Under the arc chambers of a 600 V switch lies the bare steel back of its box. Hot gas and sparks must not find that steel.

- Datum: the box's centreline (x) and the middle pole (y), on the inside of the back.
- The chambers are open at the bottom from x = 92.8 to 192.8 and from y = −105 to 105.
- The side wall's inner face is at x = 209.8.
- Two rivet tails, 7 mm across, stand up at x = 115, y = ±40.
- Live bars run 15.5 mm above the back; at least 12.7 mm of air must stay under them.
- It has to stay put for the life of the box without adding screws near live parts.
- 1,000 a year.

Aramid paper suits this: it insulates, and it doesn't melt or drip when an arc's gas washes over it. At 0.5 mm it leaves 15 mm of air under the bars. It is glued down, so no metal is added.

The sheet is 118.5 x 242 mm. It runs 6.5 mm past the chambers on the inner side, 12 on the wall side and 16 at each end, so gas that creeps out at the foot of a chamber still meets paper. It stops 5 mm short of the side wall, clear of the fold in the steel.

Two 9 mm holes drop over the rivet tails with 1 mm all round, and they place the sheet while the glue sets. But the sheet alone would leave both steel tails, and a 1 mm ring of the back round each, bare under the open chambers, where hot gas would find them. So each tail gets a dab of flame-retardant epoxy paste, 13 mm across and 1 mm thick over the steel, cured before the switch goes in. It fills the ring and laps 2 mm onto the paper. Silicone won't do here: the arc burns its vapour to silica, which settles on the contacts and makes them run hot. The tails are 4 mm high, so the dab tops out at 5 mm, just under the chamber barriers, which start 5.5 mm above the back. Epoxy sets hard, so it must be levelled to that 5 mm while it is soft, or the switch won't seat. Both dabs stand between the live bars, 21 mm to the side of the nearest, so the 15 mm of air under the bars stays. The model below shows the sheet with its dabs set, so they fill the 9 mm holes. A simple steel-rule die cuts outline and holes in one stroke and leaves clean edges; a laser would char them, and char conducts.

The part in build123d (millimetres):

```python
"""Liner. Stuck to the back, it lines the floor of the arc chambers."""

from build123d import *

DOOR_W = 432
SHEET = 1.5
WALL = 2
DOOR_GAP = 3.2
X_OUT = DOOR_W / 2 - SHEET - DOOR_GAP
X_IN = X_OUT - SHEET
RAIL_W = 200
SHIELD_X = RAIL_W / 2 + WALL
SHIELD_FIX = [(13, -40), (13, 40)]
DECK = 17
AXIS_OUT = 71
AXIS_X, DECK_X = X_IN - AXIS_OUT, X_IN - DECK
HOOD_H = 46
GUARD_X = (-68, AXIS_X - HOOD_H - 0.5)
GUARD_W = 242
LINER_T = 0.5
TAILS = [(SHIELD_X + x, y) for x, y in SHIELD_FIX]
TAIL_D, TAIL_H, DAB_D, DAB_T = 7, 4, 13, 1  # rivet tails, and the epoxy over them
CUT = Mode.SUBTRACT


def rect(x0, y0, x1, y1, r=0, mode=Mode.ADD):
    with Locations(((x0 + x1) / 2, (y0 + y1) / 2)):
        if r:
            RectangleRounded(abs(x1 - x0), abs(y1 - y0), r, mode=mode)
        else:
            Rectangle(abs(x1 - x0), abs(y1 - y0), mode=mode)


def discs(d, *points, mode=Mode.ADD):
    with Locations(*points or [(0, 0)]):
        Circle(d / 2, mode=mode)


def holes(d, *points):
    discs(d, *points, mode=CUT)


with BuildPart() as p:
    with BuildSketch():
        rect(GUARD_X[1] - 6, -GUARD_W / 2, DECK_X + 12, GUARD_W / 2)
        holes(9, *TAILS)
    extrude(amount=LINER_T)
    for d, height, mode in ((DAB_D, TAIL_H + DAB_T, Mode.ADD), (TAIL_D, TAIL_H, CUT)):  # levelled dabs, hollow where the tails stand
        with BuildSketch():
            discs(d, *TAILS)
        extrude(amount=height, mode=mode)

result = p.part
```
